- Holds a survey antenna beside the end rail of a welded steel frame. The antenna's place is measured once and must then stay.
- Datum: the antenna's upright axis, at the foot of its post.
- Post: 25 mm across, with an M8 thread in its foot. Post and antenna weigh about 0.4 kg.
- Rail: 20 mm square tube, from 30 to 50 mm off the axis, its underside level with the post's foot.
- A thin panel covers the rail's far side.
- Shocks of 1.5 g; outdoors.
- 40 a year.

Post foot and rail underside share one level, so a flat plate under both joins them with no bend. I laser-cut it from 4 mm mild steel, which welds to the frame and is coated with it.

Stiffness matters more than strength here. At 1.5 g the antenna pulls with 6 N at 30 mm from the rail, and a plate 44 mm wide gives way by about a thousandth of a millimetre.

The plate reaches 46 mm from the axis. It thus overlaps the rail by 16 mm and stops 4 mm short of the far side, which leaves a ledge for the weld and keeps it off the panel. The free end is rounded about the axis at a 22 mm radius, and a 9 mm hole takes an M8 bolt from below, so the post can be changed without touching the weld.

CAD program (FreeCAD, mm):

```python
"""Antenna bracket.

The antenna's axis is Z, and Y runs toward the rail. Z = 0 is the plate's underside; the post's foot stands on its top, at Z = 4.
"""

import FreeCAD as App
import Part
from FreeCAD import Vector

CLEAR = {3: 3.4, 4: 4.5, 5: 5.5, 6: 6.6, 8: 9.0, 10: 11.0}
FRAME_Y = 580
ANTENNA_Y = 530
MAST_PLATE_W = 44
MAST_PLATE_T = 4

r = MAST_PLATE_W / 2
end = FRAME_Y - ANTENNA_Y - 4

outline = Part.Wire([
    Part.Arc(Vector(-r, 0, 0), Vector(0, -r, 0), Vector(r, 0, 0)).toShape(),
    Part.LineSegment(Vector(r, 0, 0), Vector(r, end, 0)).toShape(),
    Part.LineSegment(Vector(r, end, 0), Vector(-r, end, 0)).toShape(),
    Part.LineSegment(Vector(-r, end, 0), Vector(-r, 0, 0)).toShape(),
])
plate = Part.Face(outline).extrude(Vector(0, 0, MAST_PLATE_T))
bracket = plate.cut(Part.makeCylinder(CLEAR[8] / 2, MAST_PLATE_T))

result = bracket
Part.show(result)
```
